Please design the plate that carries the moving link of a robot joint. Heights run towards the link, from the plane where the plate's rim seats on a Ø60 gear ring.

- Gear ring: Ø49 centring recess, 1.05 deep. Its floor holds a 1 mm O-ring in a groove Ø44.9 to 47.7, bottom at −1.8.
- M3 threads below, from −5 to −12, on PCD 54 every 18°. The link uses sixteen, through your plate; those at 0, 90, 180 and 270° are yours.
- Link: Ø60 h7 register and a flat face, with nothing standing above it.
- Cable tube, Ø18 inside, Ø20.05 outside, pressed in up to +3.3.
- Hollow journal, Ø28 outside, Ø24.4 inside, ending at +2.5 and spinning at 3,030 rpm. A 28 × 35 × 4 seal must keep its grease in.

Peak torque is 70 N·m. Height above the plane: 5 mm at most. We need 1,500 a year.

The link's screws clamp this plate, so torque passes by friction: 16 × 2,000 N × 0.15 × 0.027 m = 130 N·m against 70. A 5 mm rim in 7075-T6 is turned from bar, then drilled and milled.

A Ø48.96 spigot, 1 mm long, centres the plate and squeezes the O-ring to 0.8 mm. The seal sits in a Ø35 pocket, 4 mm deep, whose floor clears the journal's end by 0.5 mm. Inside it a Ø23.4 hub grips the tube with a 1.7 mm wall and stays 0.5 mm off the journal's bore. An Ø18 lip stops the tube, and its mouth is rounded for the cables.

The four own places take low-head M3 screws, 2 mm high, in slots 2.5 mm deep. A 6.2 mm seat at 27 mm radius would break through the 30 mm rim, so the slots run out openly. A 0.5 mm dish makes the link bear near its screws.

The model, in FreeCAD:

```python
"""Output flange.

The solid's z = 0 is the spigot's end face, so the brief's plane, where the rim seats, is at z = 1.
LENGTH and the Z_ sizes count from the joint's rear face, 79.2 below that plane.
"""

import FreeCAD as App
import Part
from FreeCAD import Vector
from math import cos, radians, sin, sqrt

LENGTH, BORE = 84.2, 18
FLANGE_D = 60
Z_FLANGE = 79.2
TIE_ANGLES = range(0, 360, 90)  # the plate's own four screws
OUTPUT_R, OUTPUT_ANGLES = 27, range(0, 360, 18)  # moving link: 16 of 20 x M3 on PCD 54
LOAD_ANGLES = [a for a in OUTPUT_ANGLES if a not in TIE_ANGLES]
DISH_D, DISH_DEPTH = 49, 0.5
HEAD_SLOT_W, HEAD_SLOT_DEPTH = 6.2, 2.5
PILOT = 0.04
CLEAR = {2: 2.4, 2.5: 2.9, 3: 3.4}
SPIGOT_D = 49
SPIGOT_H = 1
TUBE_BEARING = (20, 27, 4)
SHAFT_SEAL = (28, 35, 4)
TUBE_D = TUBE_BEARING[0]
TUBE_HUB_D = 23.4
Z_TUBE_TOP = 82.5
CHAMFER, BORE_FILLET = 0.3, 1

DOWN = Vector(0, 0, -1)


def polar(r, angles, z):
    return [Vector(r * cos(radians(a)), r * sin(radians(a)), z) for a in angles]


def section(points, arc_middle=None):
    """Half section through (radius, z) points, closed by a line or by an arc through arc_middle."""
    corners = [Vector(r, 0, z) for r, z in points]
    edges = Part.makePolygon(corners).Edges
    if arc_middle:
        r, z = arc_middle
        edges.append(Part.Arc(corners[-1], Vector(r, 0, z), corners[0]).toShape())
    else:
        edges.append(Part.makeLine(corners[-1], corners[0]))
    return Part.Face(Part.Wire(edges))


def turn(face):
    return face.revolve(Vector(0, 0, 0), Vector(0, 0, 1), 360)


def rim_slot(r, width, z, depth):
    """Round-ended slot that runs out through the rim on +x."""
    half = width / 2
    start, end = Vector(r, half, z), Vector(r, -half, z)
    sides = Part.makePolygon([start, Vector(r + 8, half, z), Vector(r + 8, -half, z), end])
    arc = Part.Arc(end, Vector(r - half, 0, z), start).toShape()
    return Part.Face(Part.Wire(sides.Edges + [arc])).extrude(DOWN * depth)


Z_SPIGOT = Z_FLANGE - SPIGOT_H
HOLE_MOUTH_D, SEAL_MOUTH = 3.8, 0.3

top, seal = LENGTH - Z_SPIGOT, SHAFT_SEAL[1]
dish = top - DISH_DEPTH
tube_top = Z_TUBE_TOP - Z_SPIGOT
tube_r, bore_r, rim_r = TUBE_D / 2, BORE / 2, FLANGE_D / 2
spigot_r = (SPIGOT_D - PILOT) / 2
arc_offset = BORE_FILLET * (1 - 1 / sqrt(2))

part = turn(section([
    (bore_r, dish - BORE_FILLET),
    (bore_r, tube_top),
    (tube_r, tube_top),
    (tube_r, CHAMFER),
    (tube_r + CHAMFER, 0),
    (spigot_r - CHAMFER, 0),
    (spigot_r, CHAMFER),
    (spigot_r, SPIGOT_H),
    (rim_r - CHAMFER, SPIGOT_H),
    (rim_r, SPIGOT_H + CHAMFER),
    (rim_r, top - CHAMFER),
    (rim_r - CHAMFER, top),
    (DISH_D / 2 + DISH_DEPTH, top),
    (DISH_D / 2, dish),
    (bore_r + BORE_FILLET, dish),
], (bore_r + arc_offset, dish - arc_offset)))

# seat of the seal that runs on the hollow journal, round the tube's hub
part = part.cut(turn(section([
    (TUBE_HUB_D / 2, 0),
    (seal / 2 + SEAL_MOUTH, 0),
    (seal / 2, SEAL_MOUTH),
    (seal / 2, SHAFT_SEAL[2]),
    (TUBE_HUB_D / 2, SHAFT_SEAL[2]),
])))

for p in polar(OUTPUT_R, LOAD_ANGLES, top):
    hole = Part.makeCylinder(CLEAR[3] / 2, LENGTH - Z_FLANGE, p, DOWN)
    mouth = Part.makeCone(HOLE_MOUTH_D / 2, 0, HOLE_MOUTH_D / 2, p, DOWN)  # 90 degrees
    part = part.cut(hole.fuse(mouth))

for p in polar(OUTPUT_R, TIE_ANGLES, top):
    part = part.cut(Part.makeCylinder(CLEAR[3] / 2, LENGTH - Z_FLANGE, p, DOWN))

slot = rim_slot(OUTPUT_R, HEAD_SLOT_W, top, HEAD_SLOT_DEPTH)
for a in TIE_ANGLES:
    part = part.cut(slot.rotated(Vector(0, 0, 0), Vector(0, 0, 1), a))

result = part
Part.show(result)
```
